This piece ties the two side plates of a small belt conveyor and stands the conveyor on its cradle. There is one near each roller, and a machine has four; that makes 800 a year.

Datum: the piece's centre in plan, y toward the side plates, z up from its seat. The plates' inner faces are at y = ±142. They are 4 mm thick and have two 5.5 mm holes each, 16 mm apart on a level line 7.5 mm above the seat.

Under the seat lie a 1.5 mm guard and a 3 mm cradle flange. M5 screws come up through both at y = ±85, and through the guard at y = ±123, at one end with a 2 mm cover below it. The flange offers a seat about 30 mm wide. The returning belt runs 32 mm above the seat.

A 20 kg parcel over one roller puts 230 N on the piece, half from each plate.

A plain bar does everything asked: it spaces the plates, joins them and stands on the cradle. I saw 30 x 15 mm flat bar in 6061 to 284 mm, the distance between the plates, then drill and tap it in a jig.

Each plate brings 115 N, 57 mm outside the cradle's screw: 6.6 N m. At that screw's hole 25 mm of width is left, with a modulus of 25 x 15²/6 = 937 mm³, so the stress is 7 MPa. The section is set by the threads, not by strength.

Two M5 threads in each end, 11 mm deep, sit 7 mm from the bar's edges and stop the plates from turning. Four M5 threads go right through the 15 mm height, at y = ±85 and ±123. The top stays 17 mm below the belt.

CAD program (build123d, mm):

```python
"""Cross bar. Here z = 0 is the middle of its height, 7.5 mm above the seat."""

from build123d import *

TAP_DRILL = {3: 2.5, 4: 3.3, 5: 4.2, 6: 5, 8: 6.8}
PITCH = {3: 0.5, 4: 0.7, 5: 0.8, 6: 1, 8: 1.25}
PLATE_Y = 142
GUARD_SCREW_Y = 123
CRADLE_SCREW_Y = 85
BAR = (30, 15)
BAR_SCREWS = 16
DOWN = (Align.CENTER, Align.CENTER, Align.MAX)


def grid(dx, dy):
    return [(x * dx / 2, y * dy / 2) for x in (-1, 1) for y in (-1, 1)]


def facing(x, y, z, way):
    """A place whose z axis points the given way."""
    return Location(Plane((x, y, z), x_dir=(0, 1, 0) if abs(way[0]) > 0.9 else (1, 0, 0), z_dir=way))


def blind_hole(d, depth):
    """A drilled hole below each current location, with the drill's point."""
    Cylinder(d / 2, depth, align=DOWN, mode=Mode.SUBTRACT)
    with Locations((0, 0, -depth)):
        Cone(0, d / 2, 0.3 * d, align=DOWN, mode=Mode.SUBTRACT)


def tapped(d, depth):
    """A blind tapped hole below each current location: the thread, then three pitches of core hole."""
    Cylinder(d / 2, depth, align=DOWN, mode=Mode.SUBTRACT)
    blind_hole(TAP_DRILL[d], depth + 3 * PITCH[d])


BAR_HOLES, BAR_THREAD = (-GUARD_SCREW_Y, -CRADLE_SCREW_Y, CRADLE_SCREW_Y, GUARD_SCREW_Y), 11

with BuildPart() as bar:
    Box(BAR[0], 2 * PLATE_Y, BAR[1])
    with Locations(*[(0, y) for y in BAR_HOLES]):
        Hole(2.5)  # M5
    with Locations(*[facing(x, y, 0, (0, y / PLATE_Y, 0)) for x, y in grid(BAR_SCREWS, 2 * PLATE_Y)]):
        tapped(5, BAR_THREAD)

result = bar.part
```
